On top of a toy robot's gripper sits a camera pod; you have its front shell. Origin on the lens axis at the joint with the rear shell, z forward, y up.

The camera board is 34 mm square, z −3 to −1.8, with 2 mm holes at (±14, ±14); posts on the rear shell keep it there from behind, with 0.05 mm of play. Its lens is 14 mm across and reaches z 24. The rear shell has screw wells that end at z −1.5, at (±24, −28) and (0, 25.5), for 2.2 mm tapping screws.

A 46 mm round bezel sits in front at z 14.5, with pilot holes for 2.2 mm screws at (±14.5, 0).

The pod stands on the gripper's roof, a 1.6 mm wall with its top at y −37. It is held in a slot there, x ±9.1, z −8.1 to 6.1. The roof is split at x 0, and its halves close round the pod. A 2 mm cable comes up through the slot. Expect knocks. 20,000 a year.

A shell that locates a lens, a board and a bezel on one axis is best moulded in one piece, and ABS takes knocks. The pod's walls are 1.6 mm, and it is 65 mm wide, arched over the lens. Four places are cored, since they would otherwise sink and slow the moulding. With a room of 26 mm radius, the side of the raised ring would be 3.3 mm thick; the room is 27.3 mm in radius up to z 11.4. With a notch just for the cable, 8 mm wide and 2.5 deep, the foot in the roof's slot would be solid for 5 mm; the notch is 14.8 wide and 4.4 deep. That leaves 1.4 to 1.7 mm in both. Round posts for the board would be solid and over 4 mm across, so they are crosses of 1.4 mm ribs, which just carry their pins. The top screw boss would be solid and 5 mm across beyond its pilot hole, which ends at z 6.9; a 1.5 mm hole goes on from there to z 12.2, and stays 1 mm clear of the step on the ring's outside.

Four posts stop at z −1.8, where the board rests, and 1.9 mm pins on them enter its holes; the lens is then centred by this part alone. It looks out through a 15 mm hole. Three bosses end at z −1.5 to meet the rear shell's wells, so those screws enter from behind and none show in front.

A raised ring carries the bezel in a shallow rim that centres it. The bezel's screws pass through from inside, before the board goes in. The ring's outer edge has 72 small ribs.

At the bottom a neck fits the roof's slot and widens to 26 mm beneath it. Once the roof closes, the pod can't lift out and needs no screws there. A notch at the joint lets the cable in.

CAD program (build123d, mm):

```python
"""Camera front."""

from math import acos, inf, sin, tan
from build123d import *

WALL = 1.6
DRAFT, RIB_DRAFT, SHUT_OFF = 1, 0.55, 3
CORNER_R, ROOT_R = WALL / 2, WALL / 4  # inside corners: between walls, and at the roots of ribs and bosses
SMALL = dict(d=2.2, head=4.2, high=1.8, hole=2.5, pilot=1.6, well=5.0, boss=5.0)
PILOT_DEPTH = 8.6
SEAT = 1.8  # plastic under a screw's head


def both(points):
    """Each point and its mirror image across y = 0."""
    return [(x, side * y) for x, y in points for side in (-1, 1)]


def filled(edges):
    face = Face(Wire(edges))
    return face if face.normal_at().Z > 0 else -face


def outline(points):
    """A polygon; a third number rounds that corner."""
    corners = []
    for before, here, after in zip([points[-1], *points], points, [*points[1:], points[0]]):
        p = Vector(*here[:2])
        if len(here) < 3 or not here[2]:
            corners.append([p])
            continue
        a, b = (Vector(*before[:2]) - p).normalized(), (Vector(*after[:2]) - p).normalized()
        half = acos(a.dot(b)) / 2
        corners.append([p + a * (here[2] / tan(half)), p + (a + b).normalized() * (here[2] / sin(half) - here[2]), p + b * (here[2] / tan(half))])
    edges = []
    for corner, following in zip(corners, [*corners[1:], corners[0]]):
        edges += [Edge.make_three_point_arc(*corner)] if len(corner) == 3 else []
        edges += [Edge.make_line(corner[-1], following[0])] if (corner[-1] - following[0]).length > 1e-6 else []
    return filled(edges)


def arcs(points):
    """A closed chain of arcs through start, middle, end, middle, end and so on; None for a middle gives a line."""
    ends = [*points[2::2], points[0]]
    return filled([Edge.make_three_point_arc(a, m, b) if m else Edge.make_line(a, b) for a, m, b in zip(points[::2], points[1::2], ends)])


def rect(x0, x1, y0, y1, r=0):
    return outline([(x0, y0, r), (x1, y0, r), (x1, y1, r), (x0, y1, r)])


def disc(d, at=(0, 0)):
    return Pos(*at) * Rot(Z=37) * Face(Wire.make_circle(d / 2))


def discs(d, places):
    return [disc(d, at) for at in places]


def ring_of(face, count, start=0):
    return [Rot(Z=start + 360 * k / count) * face for k in range(count)]


def prism(face, z0, z1, draft=RIB_DRAFT, on=Plane.XY):
    """The sketch at z0, drawn to z1 and narrowing on the way by its draft."""
    solid = Solid.extrude(Pos(Z=z0) * face, (0, 0, z1 - z0))
    if draft:
        sides = [f for f in solid.faces() if abs(f.normal_at().Z) < 0.5]
        solid = solid.draft(sides, Plane((0, 0, z0), z_dir=(0, 0, z1 - z0)), draft)
    return on.location * solid


def boss(faces, z0, z1, draft=RIB_DRAFT, on=Plane.XY, mode=Mode.ADD):
    add([prism(f, z0, z1, draft, on) for f in (faces if isinstance(faces, list) else [faces])], mode=mode)


def pocket(faces, z0, z1, draft=RIB_DRAFT, on=Plane.XY):
    boss(faces, z0, z1, draft, on, Mode.SUBTRACT)


def hole(d, places, z0, z1, on=Plane.XY):
    """Of that diameter at z0; a deep one widens toward z1, so that its core pin draws."""
    pocket(discs(d, places), z0, z1, -RIB_DRAFT * (abs(z1 - z0) > 5.5), on)


def pilot(screw, places, mouth, way, on=Plane.XY, depth=PILOT_DEPTH):
    """For a tapping screw that enters at the mouth and goes that way along z."""
    hole(screw["pilot"], places, mouth + way * depth, mouth - way * 0.5, on)


def inset(face, by):
    return filled(face.outer_wire().offset_2d(-by, kind=Kind.INTERSECTION).edges()) if by else face


def softened(solid, at, r):
    """Rounds the edges of the face at that height."""
    return solid.fillet(r, [e for e in solid.edges() if abs(e.center().Z - at) < 1e-4])


def inside_corners(shape, r):
    """The edges at which two faces meet in a hollow of 30 degrees or more, and are both wide enough for that radius; each with the way that it opens."""
    sides, corners = {}, []
    for face in shape.faces():
        for edge in face.edges():
            sides.setdefault(edge, []).append(face)
    for edge, faces in sides.items():
        at, along = edge @ 0.5, edge % 0.5
        first, last = (face.normal_at(at) for face in (faces[0], faces[-1]))
        if first.cross(last).dot(along) < -0.5 and all(face.distance_to(at + way * 2 * r) < 0.9 * r for face, way in zip(faces, (first.cross(along), along.cross(last)))):
            corners.append((edge, first + last))
    return corners


def cove(part, r, x=(-inf, inf), y=(-inf, inf), z=(-inf, inf), opening=0):
    """Rounds the inside corners that lie wholly within these spans. opening: 1 or -1 takes only those that open up or down."""
    within = lambda box: all(min(span) - 0.01 < low and high < max(span) + 0.01 for low, high, span in zip(box.min, box.max, (x, y, z)))
    fillet([edge for edge, way in inside_corners(part.part, r) if way.Z * opening >= 0 and within(edge.bounding_box())], r)


def turned(profile, on=Plane.XY, mode=Mode.ADD):
    """Revolves a profile of (radius, height, corner radius) about the plane's z."""
    revolve(on.location * Rot(Z=37) * Rot(X=90) * outline(profile), Axis(on.origin, on.z_dir), mode=mode)


NOSE_H = 1.5
LEDGE_Y = (25, 41)
POD_Y = 78
POD_R = 32.5
POD_DEPTH = (13, 9)
POD_FOOT = (9, 13, -8, 6)
POD_BASE, POD_RISE = LEDGE_Y[1] - POD_Y, 2
POD_SCREWS = [(-24, -28), (24, -28), (0, 25.5)]
RING_D = 59
RING_Z = (13, 14.5)
RING_RIBS = 72
BEZEL_D = 46
LENS_D = 14
BEZEL_SCREWS, MODULE, MODULE_Z, MODULE_HOLES = [(-14.5, 0), (14.5, 0)], 34, (-3, -1.8), both([(-14, 14), (14, 14)])


def pod_outline():
    return arcs([(-POD_R, POD_BASE), None, (POD_R, POD_BASE), None, (POD_R, POD_RISE), (0, POD_R + POD_RISE), (-POD_R, POD_RISE), None])


def pod_cable_way(way):
    """Wider than the cable needs, so that it cores the foot too."""
    return prism(rect(WALL - POD_FOOT[0], POD_FOOT[0] - WALL, POD_BASE - 8, POD_BASE + 3), way * (POD_FOOT[3] - WALL), -way, -SHUT_OFF)


def pod_half(way):
    depth, foot = way * POD_DEPTH[way > 0], POD_FOOT[2 + (way > 0)]
    with BuildPart() as part:
        add(softened(prism(pod_outline(), 0, depth, RIB_DRAFT), depth, 1.6))
        boss([rect(-POD_FOOT[0], POD_FOOT[0], POD_BASE - 2, POD_BASE + 1), rect(-POD_FOOT[1], POD_FOOT[1], POD_BASE - WALL - 1.9, POD_BASE - WALL - 0.15)], 0, foot)
        pocket(inset(pod_outline(), WALL), 0, depth - way * WALL)
        cove(part, CORNER_R, y=(POD_BASE + 1, inf))
        add(pod_cable_way(way), mode=Mode.SUBTRACT)
    return part.part


face = POD_DEPTH[1]
with BuildPart() as part:
    add(pod_half(1))
    turned([(0, face - 1), (RING_D / 2 - 0.5, face - 1), (RING_D / 2 - 0.6, RING_Z[0]), (26.8, RING_Z[0]), (26.2, RING_Z[1]), (0, RING_Z[1])])
    boss(ring_of(rect(RING_D / 2 - 1.5, RING_D / 2, -0.65, 0.65), RING_RIBS), face - 0.5, RING_Z[0] - 0.3, DRAFT)
    turned([(BEZEL_D / 2 + 0.15, RING_Z[1] - 0.5), (BEZEL_D / 2 + 1.6, RING_Z[1] - 0.5), (BEZEL_D / 2 + 1.5, RING_Z[1] + 1.2), (BEZEL_D / 2 + 0.2, RING_Z[1] + 1.2)])  # the bezel's seat
    pocket(rect(-1.6, 1.6, -BEZEL_D / 2 - 3, -BEZEL_D / 2 + 1), RING_Z[1], RING_Z[1] + 2, -DRAFT)  # clears its gate scar
    with BuildPart(mode=Mode.SUBTRACT):
        turned([(0, 0), (27.4, 0), (27.3, RING_Z[0] - WALL, CORNER_R), (25.7, RING_Z[0] - WALL), (25.6, RING_Z[1] - SEAT, 1.2), (0, RING_Z[1] - SEAT)])  # follows the ring's step
    boss(discs(SMALL["boss"] - 0.4, POD_SCREWS), -NOSE_H, face - 1, -RIB_DRAFT)
    boss(disc(SMALL["boss"], POD_SCREWS[2]), face - 1, RING_Z[0], -DRAFT)
    boss([arm for x, y in MODULE_HOLES for arm in (rect(x - 2.1, x + 2.1, y - 0.7, y + 0.7), rect(x - 0.7, x + 0.7, y - 2.1, y + 2.1))], MODULE_Z[1], RING_Z[0], -RIB_DRAFT)  # the board's posts are crosses
    cove(part, ROOT_R, y=(POD_BASE + WALL, MODULE / 2), z=(face - WALL, RING_Z[1] - SEAT), opening=-1)
    pilot(SMALL, POD_SCREWS, -NOSE_H, 1, depth=8.4)
    pocket(disc(1.5, POD_SCREWS[2]), 6, RING_Z[0] - 0.8)  # cores the top boss beyond its pilot hole
    boss(discs(1.9, MODULE_HOLES), MODULE_Z[1], MODULE_Z[0] + 0.2, 0)
    hole(LENS_D + 1, [(0, 0)], RING_Z[0] - 2, RING_Z[1] + 1)
    hole(SMALL["hole"], BEZEL_SCREWS, RING_Z[0] - 2, RING_Z[1] + 1)

result = part.part
```
